A pine rail over a pair of cabinet doors is too limber, and the door catches have no place to sit. One part should cure both. We need 3,000 a year.

Measure depth from the case front, height from the floor and x from the middle. The rail is 756 mm long, 19 mm thick and 40 mm deep (depth 2 to 42), with its underside at height 732. An upright presses on its middle with 92 N. The doors' upper edges are at 730, and their rear faces at depth 21. Connectors in the rail's underside, beyond x 336 each way, must stay reachable with a screwdriver. The two magnetic catches are 13 mm high and screw on from below, through slots 30 mm apart. They centre on x 26.5 either side, with the slots at depth 29.1, and must meet strikes centred at height 706.5. Each pulls with 20 N.

On its own, the rail bends about 4 mm under 92 N (E 9,000 MPa) and lands on the doors, which are 2 mm below. The catches need a mounting face at height 713, 19 mm under the rail. A 19 mm square pine strip fills exactly that space.

Glued along the rear of the rail, it works with it as one deeper section about five times as stiff, and the sag falls to about 0.8 mm. Its front face is 2 mm behind the doors. At 660 mm long it stops 6 mm short of the connectors at each end, and bending is small out there.

Four countersunk holes take screws that clamp it while the glue sets and stay in as a safeguard. Four 2 mm pilots, 16.5 mm deep, take the catches' screws. It is only sawn and bored, from the same 19 mm stock thickness as the rail.

The part in CadQuery (millimetres):

```python
"""Catch block. The origin is the middle of its lower front edge, at depth 23 and height 713; y runs to the rear and z up."""

import cadquery as cq

STOCK = 19  # planed pine of rails, doors, mullions and drawer fronts
GAP, SETBACK = 2, 2  # round doors and drawers; their faces behind the posts'
FRAME = 50
MEETING_GAP = 3  # between the doors: their inner corners swing 0.7 wide, and the stiles swell
CATCH_X = 15
CATCH_Y = 6.9
STRIKE_T = 1.2
PILOT, CLEARANCE = {3: 2, 3.5: 2.5, 4: 2.8}, {3: 3.4, 3.5: 4, 4: 4.5}  # drills for each size of screw
MID_PILOT = 16.5
BLOCK_L, BLOCK_Y, BLOCK_SCREWS = 660, SETBACK + STOCK + GAP, (-300, -100, 100, 300)
CATCH_AT = (MEETING_GAP + FRAME) / 2
POLE_Y = SETBACK + STOCK + STRIKE_T
BOTH = (-1, 1)

# The underside, seen from below: its y runs towards -y of the block
UNDERSIDE = cq.Plane(origin=(0, 0, 0), xDir=(1, 0, 0), normal=(0, 0, -1))

result = (
    cq.Workplane("XY")
    .box(BLOCK_L, STOCK, STOCK, centered=(True, False, False))
    .copyWorkplane(cq.Workplane(UNDERSIDE))
    .pushPoints([(x, -STOCK / 2) for x in BLOCK_SCREWS])
    .cskHole(CLEARANCE[3], 6, 90)
    .copyWorkplane(cq.Workplane(UNDERSIDE))
    .pushPoints([(s * CATCH_AT + t * CATCH_X, -(POLE_Y + CATCH_Y - BLOCK_Y)) for s in BOTH for t in BOTH])
    .hole(PILOT[3], MID_PILOT)
)
```
